- Job: holds a black acrylic front panel on a delivery robot's steel frame, so that it pulls off by hand without a tool. Two per robot, 200 a year.
- Datum: centre of the rib's rear end; x forward, z up.
- Rear: a round magnet, 10 mm diameter and 5 mm thick, is glued here and meets the flat front of a 30 mm steel tube.
- Front: the panel's inner face curves toward the frame with a radius of 141 mm, about a level axis 168.5 mm ahead and 40.4 mm up.
- The joint must not show through the panel's gloss face as a screw or a dent.
- Pull on the magnet when the panel comes off: about 20 N.

A straight block would touch the curved panel along one line only. So the front end is cut hollow to a 141.1 mm radius, which leaves 0.1 mm for the cement over the whole face.

I take the panel's own material, black acrylic, because solvent cement joins the two without a screw. The rib is cut by laser from 10 mm sheet. The curve then costs nothing extra, and the sheet's thickness matches the magnet's diameter. The laser leaves stress in the cut edge, and solvent cement would craze it, so the ribs are annealed at 80 °C for about four hours and cooled slowly before they are cemented.

The rib is 24 mm high and between 30 and 38 mm long, as the panel slants away from the frame. That gives about 250 mm² of joint, so a 20 N pull loads the cement with less than 0.1 MPa. The height also keeps the rib from rocking on the panel when it is pulled off at one edge. The rear end is flat and square, as the magnet must lie flat on the steel to hold.

The model, in build123d:

```python
"""Lower fascia rib, drawn lying on its side: forward is -x, up is y, and the sheet's thickness runs from z = 0 to 10.
The origin is at mid-height of the rear end, on one side face of the sheet."""

import math
from build123d import *

BASE_R = 255
TAPER = 1.5
SKIN = 3  # all covers cut from sheet
SKIRT_Z = 20
BOND = 0.1
BEAD_R = 12
DECK_Z, DECK_Y, DECK_SEAM = 276, -90, 0.4
REAR_Y = -136.5
TOP_Z = 1035
OVERHANG, OVERHANG_Z = 41, 886
FRONT_Y, FRONT_Z = -168, 958
CHIN, CHIN_Z = 23, 432
TIP, TIP_Z = 16, 322
FOOT_BEND, OVERHANG_BEND, CORNER_BEND, BROW_BEND, CHIN_BEND, TIP_BEND = 46, 137, 15, 62, 150, 250
MAGNET_T = 5
RIB_T = 10
RIB_H = 24
RIB_PLACES = {"Upper": (80, 997), "Lower": (115, 424)}
TUBE = 30
UPRIGHT_Y = REAR_Y + BEAD_R - SKIN - TUBE / 2
FRAME_FRONT = UPRIGHT_Y - TUBE / 2


def cos(a):
    return math.cos(math.radians(a))


def tan(a):
    return math.tan(math.radians(a))


def cone_r(z, inset=0):
    """The radius of the body at height z, inset under its skin."""
    return BASE_R - (z - SKIRT_Z) * tan(TAPER) - inset / cos(TAPER)


def turns(corners):
    """Each inner corner of a line: its point, the ways in and out, and the angle that it turns to the left."""
    points = [Vector(*c[:2]) for c in corners]
    for a, b, c in zip(points, points[1:], points[2:]):
        way_in, way_out = (b - a).normalized(), (c - b).normalized()
        yield b, way_in, way_out, math.degrees(math.atan2(way_in.cross(way_out).Z, way_in.dot(way_out)))


def bent_line(corners):
    """Straights and tangent arcs through corners (u, v, radius); the two ends have no radius."""
    edges, at = [], Vector(*corners[0][:2])
    for (point, way_in, way_out, angle), corner in zip(turns(corners), corners[1:]):
        reach = corner[2] * tan(abs(angle) / 2)
        start, end = point - way_in * reach, point + way_out * reach
        if (start - at).length > 1e-6:
            edges.append(Edge.make_line(at, start))
        if reach:
            edges.append(Edge.make_tangent_arc(start, way_in, end))
        at = end
    return [*edges, Edge.make_line(at, Vector(*corners[-1][:2]))]


def front_y(z):
    return FRONT_Y + (z - FRONT_Z) * tan(TAPER)


TIP_Y = front_y(CHIN_Z) - (CHIN_Z - TIP_Z) * tan(CHIN)
TIP_RUN = (cone_r(TIP_Z, BEAD_R) + TIP_Y) / (tan(TIP) - tan(TAPER))
SPINE = [(DECK_Y + BEAD_R, DECK_Z - DECK_SEAM), (REAR_Y, DECK_Z - DECK_SEAM, FOOT_BEND), (REAR_Y, OVERHANG_Z, OVERHANG_BEND),
         (REAR_Y + (TOP_Z - OVERHANG_Z) * tan(OVERHANG), TOP_Z, CORNER_BEND), (front_y(TOP_Z), TOP_Z, BROW_BEND),
         (front_y(CHIN_Z), CHIN_Z, CHIN_BEND), (TIP_Y, TIP_Z, TIP_BEND), (TIP_Y - TIP_RUN * tan(TIP), TIP_Z - TIP_RUN)]
name = "Lower"
centre = bent_line(SPINE)[9].arc_center
r = CHIN_BEND - BEAD_R + SKIN + BOND
mode = Mode.SUBTRACT

with BuildPart() as rib:
    with BuildSketch():
        Rectangle(2 * RIB_H, RIB_H, align=(Align.MAX, Align.CENTER))
        with Locations((centre.X - FRAME_FRONT + MAGNET_T, centre.Y - RIB_PLACES[name][1])):
            Circle(r, mode=mode)
    extrude(amount=RIB_T)

result = rib.part
```
